One of these stands at each end of an awning cassette and carries the cloth roller: a tubular motor's head at one end, a plain journal at the other. 4,000 a year.

Positions are (depth, height) from the cassette's lower rear corner, in mm.
- Roller axis: (110, 210).
- Journal: 24.5 mm in diameter, plastic, 15 mm long.
- Motor head: two M6 threads, 20 deep, level with the axis and 24 to each side. Rated torque is 50 Nm.
- Cloth pull: 260 N at each end, outward.
- The housing it slides into: back wall face at depth 25.2; floor at height 3.2, with a lip at depth 70.8, 13 high; above, a ceiling at height 218 with a lip at depth 41 to 46 hanging down to 204.
- Obstacles on the back wall: ribs to depth 28.2 between heights 40 and 82, and a gutter channel to depth 34.6 between 159 and 171.
- The cassette's end plate lies flat on the outer face and is held by a 4.8 mm tapping screw at (50, 100).

The bracket must slide into two tracks and reach forward to the roller, all in one plane, so it is a flat plate: 15 mm aluminium 5052-H32, cut to outline, drilled, tumbled and anodised.

Its rear edge follows the housing. A hook stands behind the upper lip and a foot behind the floor lip, with 1.2 mm of play at the foot and 3 mm under the ceiling, so it goes in by hand. The edge is set back to depth 29 past the ribs and 39 past the gutter channel.

The same plate serves both ends. Its 25 mm hole is the journal's bearing; 15 mm of length keeps the pressure from 260 N under 1 MPa. Two countersunk 6.6 mm holes, 48 mm apart, take the motor. At rated torque each screw sees 50 / 0.048 = 1.04 kN. The heads are sunk because the end plate lies against that face. A 3.8 mm hole takes the tapping screw.

The part in CadQuery (millimetres):

```python
"""Roller bracket."""

import cadquery as cq

floor_u = 74
wall, back = 3.2, 22
inside = back + wall
hooks = (218, 108)
hook_lip = 14
track_u = 41
foot_u = floor_u - wall - 1.2
track_play = 3
bracket_screw = (50, 100)
port_d = 3.8
roller_at = (110, 210)
journal_hole = 25
roller_bracket_t = 15
motor_screws = (-24, 24)
screw_hole, sunk_head = 6.6, 13.5  # M6, and its ISO 10642 head
jaw_u = 48
neck_u = 59


def flat(points, thickness, radius=0):
    """A piece cut from sheet, from corners (x, y) or (x, y, radius)."""
    part = cq.Workplane("XY").polyline([p[:2] for p in points]).close().extrude(thickness / 2, both=True)
    for x, y, r in [(*p, radius)[:3] for p in points]:
        if r:
            part = part.edges(cq.selectors.NearestToPointSelector((x, y, 0))).fillet(r)
    return part


def track_back(lift):
    """The back of whatever slides in the housing's two tracks, lift over the floor, from under the upper lip round to the lower one."""
    top, foot = hooks[0] - track_play + lift, wall + lift
    return [(jaw_u, top - hook_lip - 1), (track_u, top - hook_lip - 1), (track_u, top), (inside + 0.6, top), (inside + 0.6, 182),
            (39, 176), (39, 154), (29, 146), (29, 34), (inside, 30), (inside, foot), (foot_u, foot)]


u, z = roller_at
head = [(u + 10, z - 36, 20), (u + 40, z - 36, 20), (u + 40, z + 36, 20), (u - 42, z + 36, 20)]
(_, under_lip), *rear = track_back(0)
corners = [*rear, (foot_u, 125, 30), *head, (neck_u, under_lip, 3)]

result = (
    flat(corners, roller_bracket_t, 1)
    .faces(">Z").workplane(origin=(0, 0, 0))
    .pushPoints([roller_at]).hole(journal_hole)
    .faces(">Z").workplane(origin=(0, 0, 0))
    .pushPoints([bracket_screw]).hole(port_d)
    .faces("<Z").workplane(origin=(u, z, 0))
    .pushPoints([(x, 0) for x in motor_screws]).cskHole(screw_hole, sunk_head, 90)
)
```
